A drone's motor turns its propeller directly: the outer bell is bolted to the propeller hub, so no drive torque passes the shaft, which must centre both and hold them down against 118 N of lift. Heights are from the lower bearing's underside: two bearings of 10 mm bore lie at 0 to 6 and 18 to 24 mm, the bell's 5 mm roof, bored 10 mm, at 25.5 to 30.5 mm, and the hub, bored 13.05 mm, directly on it; a spring between upper bearing and bell pushes them apart with 30 N. Electronics begin 5.8 mm below the datum, rain reaches the motor, it must come apart for new bearings, and 240 are needed a year.

Lift pulls the bell upward, so the shaft has a 13 mm head, 2 mm high, above the bell's roof. The roof pushes against it and the press fit needn't carry the lift. The same head centres the propeller hub.

At the bottom, a groove of 9.6 mm diameter takes a circlip under the lower bearing. Lift and spring together are 148 N on a 6 mm² shoulder, or 25 MPa. The shaft ends 2.5 mm below the datum, clear of the electronics.

It is 10.03 mm in the bell's roof, for a press fit, and 9.99 mm in the bearings, for a sliding one. With the circlip off, the rotor lifts out. The sliding fit is safe because unbalance turns with the shaft and so always presses on the same side of the inner rings.

303 stainless resists rain and turns cleanly. All the diameters that must run true are cut in one chucking; the head's face is finished in a collet.

CAD program (OpenSCAD, mm):

```openscad
// Rotor shaft, head up. The brief's datum, the lower bearing's underside, is at z = POD_TOP, so heights here are 11 mm more than in the brief.

$fn = 96;

POD_TOP = 11;
BEARING_BORE = 10;
JOURNAL_PLAY = 0.01;
BELL_TOP = 41.5;
BELL_T = 5;
SHAFT_END = 8.5;
SHAFT_HEAD_D = 13;
SHAFT_HEAD_H = 2;
SHAFT_PRESS = 0.03;
// DIN 471, 10 x 1
CIRCLIP_GROOVE = 9.6;
CIRCLIP_SLOT = 1.1;

BELL_ROOF = BELL_TOP - BELL_T;

r = (BEARING_BORE - JOURNAL_PLAY) / 2;
press = (BEARING_BORE + SHAFT_PRESS) / 2;
roof = BELL_ROOF;
top = BELL_TOP + SHAFT_HEAD_H;
groove = POD_TOP - CIRCLIP_SLOT;

// A round piece from its (radius, z) outline.
module turned(profile) {
    rotate_extrude() polygon(profile);
}

turned([
    [0, SHAFT_END],
    [r - 0.4, SHAFT_END],
    [r, SHAFT_END + 0.4],
    [r, groove],
    [CIRCLIP_GROOVE / 2, groove],
    [CIRCLIP_GROOVE / 2, POD_TOP],
    [r, POD_TOP],
    [r, roof],
    [press, roof + 0.3],
    [press, BELL_TOP],
    [SHAFT_HEAD_D / 2, BELL_TOP],
    [SHAFT_HEAD_D / 2, top - 0.4],
    [SHAFT_HEAD_D / 2 - 0.4, top],
    [0, top]
]);
```
